We need the front support of the waist's roll joint, which also covers the waist from the pelvis up to the chest. Measure from the roll axis: y is positive to the rear, z up.

The front roll servo's horn faces forward at y -70, with four M3 threads on a 20 mm circle. A bearing of 30 mm bore sits round that axis from y -70 to -77, in a pelvis housing that ends at y -77. The rolling cradle behind sends a tenon forward: 44 mm wide, z 44 to 61, front end at y -76. Your part ties horn, bearing and tenon together. A round cap, 27 mm across, covers the horn's screws from the front; one 2.9 x 13 tapping screw on the axis holds it to your part.

The chest's front edge hangs at z 168. In a full bow its inside comes down to about y -96, z 120, and must pass in front of you. The chest bows by up to 30° about a cross axis at y 0, z 112. It also turns by up to 30° to each side about the vertical through the same point, which your part doesn't, and it may do both at once. Two legs rise from that cross axis and carry it, each at least 26 mm from front to back, with their inner faces 84 mm to each side of the middle. They move with it and must clear you too.

Loads: 8.3 N m from the servo at stall, and about 140 N on the bearing in a loaded bow. Indoors; 20 a year.

Support and cover can be one piece, because both lie in the same narrow space ahead of the pelvis. I print it in PETG, nearly solid, with its layers parallel to the front.

Low down it is a plate whose back stands at y -78, 1 mm clear of the pelvis housing. A 30 mm journal goes back through the bearing to the horn, and four M3 screws hold it there. So the bearing carries the weight and the horn gives torque.

The cradle's tenon enters a socket with 0.2 mm of play at its sides, top and bottom. Its centre is 52.5 mm above the axis, so stall torque pushes sideways with 8.3 / 0.0525 = 158 N, under 1 MPa on the tenon's side. One screw from each side keeps it in.

Above the socket the plate widens to about 112 mm to cover the waist, and is hollowed behind to a front of 3 to 4 mm. At z 120 its face is near y -86, which leaves the bowing chest about 10 mm as long as it faces ahead.

The turned chest sets the place and the width of the upper corners. A plate 130 mm wide, and 6 mm further forward from z 134 up, would be struck on both sides. Turned by 30° and bowed by 5 to 15°, the chest's edge would run up to about 3 mm into one corner. At the same turn, from a bow of about 8°, the chest's leg would meet the other. That corner, near x 65, y -65, would reach 65 cos 30° + 65 sin 30° = 89 mm out on the turned chest, 5 mm into the leg. The 6 mm alone would still leave 2 mm of overlap there.

So the plate lies back by those 6 mm, and its upper corners end 56 mm from the middle on each side. Its nearest place to the chest's edge, near x 48, y -65, z 160, is 48 sin 30° + 65 cos 30° = 80 mm ahead of the cross axis on the turned chest and 48 mm above it. That is 94 mm from the axis, and the edge passes there at about 98 mm, which leaves about 4 mm. Toward the leg the corner, near x 55, y -66, reaches 55 cos 30° + 66 sin 30° = 81 mm, which leaves about 3 mm.

The model, in CadQuery:

```python
"""Waist shield. The front cheek of the roll fork: its hub runs in the pelvis, and the cradle's end is a tenon in its socket.

It is drawn from the roll axis, y to the rear and z up. The result is then turned about y, so that its top points to +x.
"""

import math
import cadquery as cq

PLAY = 0.2  # round the tenon in its socket, each side
PRESS = 0.08
LEAD_IN = 0.6
GAP = 1  # between links that turn on each other
HORN_SCREW = dict(length=8, grip=4.5, clear=3.4, pilot=0, room=6.4)
CAP_SCREW_GRIP = 8.5
FRAME_SCREW = dict(length=13, grip=4, clear=3.3, pilot=2.3, room=6.4)
HUB_BEARING = dict(bore=30, width=7, ring=33.5)  # 6806
SERVO_FACE, HORN_CIRCLE = 27.5, 20
CAP_D = 27
ROLL_SERVO_Y = -42.5
CRADLE_TOP, CRADLE_FRONT = 67, -76
TENON = (22, 44, CRADLE_TOP - 6)  # the cradle's end in the shield: half its width, its bottom and its top
SHIELD_ROWS = [(-44, -7, 7, -86, -79, 2.5), (-38, -17, 17, -89, -77, 3), (-20, -23, 23, -91, -76, 4), (11, -24, 24, -92, -76, 4), (47, -27, 27, -93, -76, 4),
               (84, -30, 30, -93, -78, 3.5), (111, -35, 35, -88, -74, 3.5), (134, -46, 46, -78, -65, 3.5), (152, -55, 55, -70, -58, 3.5), (168, -56, 56, -59, -48, 3.5), (178, -56, 56, -50, -40, 3.5)]  # its top lies back and stays narrow: the chest turns and bows round it
SHIELD_TOP = [(60, 158), (54, 168), (46, 170), (27, 167), (0, 164)]
SHIELD_FIELD = [(0, 158, 40), (50, 165, 3), (37, 132), (25, 98, 120), (19, 30, 4)]  # inside its rim


def polar(radius, angle):
    return radius * math.cos(math.radians(angle)), radius * math.sin(math.radians(angle))


def both(half):
    """A half outline, and its mirror image about u = 0."""
    return [*half, *((-u, *rest) for u, *rest in half[::-1] if u)]


def block(x0, x1, y0, y1, z0, z1):
    return cq.Workplane("XY").box(x1 - x0, y1 - y0, z1 - z0, centered=False).translate((x0, y0, z0))


def front_plane(y):
    """The sketch plane (x, z) at y, facing forward."""
    return cq.Workplane("XZ", origin=(0, y, 0))


def spun(profile):
    """Revolves corners (radius, z) about the z axis."""
    return cq.Workplane("XZ").polyline(profile).close().revolve(360, (0, 0), (0, 1))


def skin(rows, wall=0, past=(0, 0)):
    """Lofts rounded sections. With wall it is the room inside, whose ends lie so far past the first and the last row."""
    sections = []
    for k, (at, u0, u1, v0, v1, full) in enumerate(rows):
        half_u, half_v = (u1 - u0) / 2 - wall, (v1 - v0) / 2 - wall
        z = at - past[0] * (k == 0) + past[1] * (k == len(rows) - 1)
        ways = [polar(1, 15 * n) for n in range(24)]
        reach = [(abs(c) ** full + abs(s) ** full) ** (-1 / full) for c, s in ways]
        points = [cq.Vector((u0 + u1) / 2 + half_u * c * r, (v0 + v1) / 2 + half_v * s * r, z) for (c, s), r in zip(ways, reach)]
        edge = cq.Edge.makeSpline(points, periodic=True, parameters=list(range(25)))
        sections.append(cq.Wire.assembleEdges([edge]))
    return cq.Workplane(obj=cq.Solid.makeLoft(sections))


def relief(rows, high, deep, outline):
    """The layer from deep under a loft's face to high above it, within an outline seen from the front."""
    field = front_plane(-40).polyline([corner[:2] for corner in outline]).close().extrude(60)
    for u, v, *radius in outline:
        if radius:
            field = field.edges(cq.selectors.NearestToPointSelector((u, -70, v))).fillet(radius[0])
    return skin(rows, -high).cut(skin(rows, deep, (0.2, 0.2))).intersect(field)


def screw_hole(screw, reach=8):
    """Head room and clearance in the upper piece, the pilot hole in the lower. The head sits at z = 0; reach is the room above it."""
    clear, pilot, room, grip = screw["clear"] / 2, screw["pilot"] / 2, screw["room"] / 2, screw["grip"]
    end = -screw["length"] - 1.5 if pilot else -grip - 0.1
    tip = [(clear, -grip), (pilot, -grip), (pilot, end)] if pilot else [(clear, end)]
    return spun([(0, reach), (room, reach), (room, 0), (clear, 0), *tip, (0, end)])


def journal(bearing):
    """A pressed inner ring's hub from z = 0 up, and the shoulder that sets the gap."""
    r, top = (bearing["bore"] + PRESS) / 2, bearing["width"]
    return spun([(0, 0), (r - LEAD_IN, 0), (r, LEAD_IN), (r, top), (bearing["ring"] / 2, top), (bearing["ring"] / 2, top + GAP + 1), (0, top + GAP + 1)])


def forward(piece, y):
    """Turns a piece's z axis to the front, and sets it at y on the roll axis."""
    return piece.rotate((0, 0, 0), (1, 0, 0), 90).translate((0, y, 0))


horn = ROLL_SERVO_Y - SERVO_FACE
back = horn - HUB_BEARING["width"] - GAP

shield = skin(SHIELD_ROWS).union(relief(SHIELD_ROWS, 1.2, 1, both(SHIELD_FIELD)))
shield = shield.cut(skin([(z, x0 + 2, x1 - 2, y0 + 3, y1 + 22, 3) for z, x0, x1, y0, y1, _ in SHIELD_ROWS[5:9]], 0, (10, 0)))  # hollow behind

# The top edge is cut squarely to the sloping shell
top = front_plane(-20).spline(both(SHIELD_TOP)).lineTo(-60, 200).lineTo(60, 200).close().extrude(80)
shield = shield.cut(top.rotate((0, -60, 168), (1, -60, 168), -30))

# The socket for the cradle's tenon
socket = (
    cq.Workplane("YZ", origin=(-26, 0, 0))
    .polyline([(back - 4, 36), (-61, 40), (-61, CRADLE_TOP - 2), (back - 4, CRADLE_TOP)])
    .close()
    .extrude(52)
    .edges("|X and >Y")
    .fillet(3)
)
shield = (
    shield.cut(block(-40, 40, back, -60, -50, 70))
    .union(socket)
    .cut(block(-TENON[0] - PLAY, TENON[0] + PLAY, CRADLE_FRONT - GAP, -60, TENON[1] - PLAY, TENON[2] + PLAY))
)

# The hub, and the recess for its cap
shield = (
    shield.union(forward(journal(HUB_BEARING), horn))
    .cut(front_plane(-90.5).circle(44 / 2).extrude(9.5))
    .cut(front_plane(back - HORN_SCREW["grip"]).circle((CAP_D + 1) / 2).extrude(25.5))
)

shield = shield.cut(front_plane(-70).center(0, -30.5).slot2D(14, 3, 90).extrude(30))
shield = shield.cut(front_plane(-70).pushPoints([(-13, 24), (13, 24)]).circle(3.5 / 2).extrude(30))

# Screws: four in the horn, one in the cap, and one in each side of the tenon
horn_hole = forward(screw_hole(HORN_SCREW, 12), horn - HORN_SCREW["grip"]).translate((HORN_CIRCLE / 2, 0, 0))
for k in range(4):
    shield = shield.cut(horn_hole.rotate((0, 0, 0), (0, 1, 0), 45 + 90 * k))
for side in (-1, 1):
    side_hole = screw_hole(FRAME_SCREW).rotate((0, 0, 0), (0, 1, 0), side * 90)
    shield = shield.cut(side_hole.translate((side * (TENON[0] + FRAME_SCREW["grip"]), -68, 52)))
shield = shield.cut(forward(screw_hole(FRAME_SCREW, 3), back - CAP_SCREW_GRIP))

result = shield.rotate((0, 0, 0), (0, 1, 0), 90)
```
